A forked lever that stands still has to press down on a plate that spins. We need the ring between them, 400 a year.

Datum: the lower face of the ball bearing on the plate, on the spin axis, with the plate raised. The bearing is 90 mm outside and 18 mm high; its outer ring belongs to your piece. The plate's neck ends level with the bearing's top. Through it comes a spinning 45 mm sleeve, up to 31 mm above the bearing's lower face as the plate sinks 11.2 mm. Its 38 mm shaft spins too, and runs on up into the gearbox.

The lever's 5 mm legs have inner faces 51 mm from the axis on two opposite sides, and slots for 10 mm pins at height 27. Together they push with up to 5 kN. A fixed 8 mm pin hangs 43 mm from the axis, square to the legs, down to height 23; it must always stop your piece turning.

Wet, gritty surroundings, with splashes of fresh concrete.

The ring takes force from two pins and spreads it over a bearing's outer ring. It is turned from 6061, which is light, with outside and bearing seat cut in one chucking so that they run true.

Bare, it wouldn't last: fresh concrete is strongly alkaline and eats aluminium. So an epoxy coat, about 0.1 mm thick, covers all but the bearing seat, its shoulder and the three holes. It goes on before the bearing and the two pins are pressed in, and they then cover their own seats. The fixed pin's hole is greased instead.

At 100 mm outside, plus its coat, it leaves 0.9 mm to each leg of the lever. The 90 mm seat holds the bearing's full height. Above it a 2 mm recess of 80 mm diameter keeps the ring off the spinning parts, and a 50 mm bore, once coated, clears the sleeve by 2.4 mm all round.

Two holes for pressed 10 mm pins are reamed 18 mm deep at height 27. Each pin carries 2.5 kN outside the ring and presses the hole's mouth with about 72 MPa.

The top is at height 41, with an 8.2 mm hole, 19.5 mm deep, for the fixed pin. Raised, the pin enters 18 mm; after 11.2 mm of travel 6.8 mm is still engaged, so the ring can't turn.

The model, in OpenSCAD:

```openscad
// Thrust collar. z points up, and the brief's datum lies at z = 106; the lever's legs are on +y and -y, the fixed pin on -x.

$fn = 192;

SIDES = [-1, 1];
LOW_PIN_Z = 133;
THRUST_Z = 106;
THRUST_BEARING = [55, 90, 18];
COLLAR_D = 100;
COLLAR_TOP = 147;
GUIDE_PIN = [-43, 0];
TIGHT_DOWEL = 0.02;
BALL_SEAT = 0.02;
DRILL_POINT = 0.5 / tan(59);

// Revolves a profile of [diameter, z] about z.
module spin(profile) {
    rotate_extrude()
        polygon([for (p = profile) [p[0] / 2, p[1]]]);
}

// A drilled hole up along z from the origin, with its mouth 1 below it.
module drill(d, depth) {
    spin([[0, -1], [d, -1], [d, depth], [0, depth + d * DRILL_POINT]]);
}

THRUST_SEAT = THRUST_BEARING[1] - BALL_SEAT;
THRUST_TOP = THRUST_Z + THRUST_BEARING[2];

// Sizes are of the bare metal; all but the seat, its shoulder and the holes then gets about 0.1 of epoxy
COLLAR_OUTSIDE = [
    [COLLAR_D - 1, THRUST_Z - 1],
    [COLLAR_D, THRUST_Z - 0.5],
    [COLLAR_D, COLLAR_TOP - 1],
    [COLLAR_D - 2, COLLAR_TOP]
];
// From the top down
COLLAR_BORE = [
    [50, COLLAR_TOP],
    [50, THRUST_TOP + 2],
    [80, THRUST_TOP + 2],
    [80, THRUST_TOP],
    [THRUST_SEAT, THRUST_TOP],
    [THRUST_SEAT, THRUST_Z - 0.4],
    [91.2, THRUST_Z - 1]
];

module collar_holes() {
    // Reamed holes for the lever's pins
    for (s = SIDES)
        translate([0, s * COLLAR_D / 2, LOW_PIN_Z])
            rotate([s * 90, 0, 0])
                drill(10 - TIGHT_DOWEL, 18);

    // Guide pin
    translate([GUIDE_PIN[0], GUIDE_PIN[1], COLLAR_TOP])
        rotate([180, 0, 0])
            drill(8.2, 19.5);
}

difference() {
    spin(concat(COLLAR_OUTSIDE, COLLAR_BORE));
    collar_holes();
}
```
